Several cross shafts on a harvester are 45 mm stainless tubes with a 3 mm wall, as drawn. Design the journal that ends such a tube and runs in a bearing.

Distances are from the face of the plate that the bearing is bolted to:

- the tube ends at 40 mm;
- the bearing's inner ring has a 20 mm bore, reaches from 2 to 33, and is locked by a grub screw; its balls run at about 15;
- nothing that turns may touch the plate.

The worst shaft puts 1.4 kN on a bearing, always from the same side while it turns. Speeds stay under 300 rpm. The bearing must slide on by hand and come off again after seasons of hosing. We use seven on each machine, 175 a year.

Three plain steps do the job, turned in stainless 304 so that the journal does not rust into its bearing.

- **Spigot:** 38.6 diameter and 25 long. It enters the tube's 39 mm bore without machining the tube, and lines the stub up for welding.
- **Collar:** 45 diameter and 5 long, flush with the tube. It gives the weld a full edge and ends 2 mm short of the bearing's ring.
- **Journal:** 19.98 diameter and 33 long. It slides into the 20 mm ring, fills it, and stops 2 mm before the plate.

The load acts about 20 mm from the journal's root: 1.4 kN x 20 mm on 785 mm³ is 36 MPa, low enough for bending that reverses with every turn. Both ends are chamfered 1 mm, so that bearing and tube go on easily.

CAD program (CadQuery, mm):

```python
"""Shaft stub. z = 0 is the spigot's free end, 65 from the plate's face; z runs toward the plate."""

import cadquery as cq

SHAFT_D = 45
SHAFT_WALL = 3

SPIGOT_D = SHAFT_D - 2 * SHAFT_WALL - 0.4  # enters a raw tube
edge = 1

part = (
    cq.Workplane("XY")
    .circle(SPIGOT_D / 2)
    .extrude(25)
    .faces(">Z")
    .workplane()
    .circle(SHAFT_D / 2)
    .extrude(5)
    .faces(">Z")
    .workplane()
    .circle(19.98 / 2)
    .extrude(33)
    .faces("<Z or >Z")
    .edges()
    .chamfer(edge)
)

result = part
```
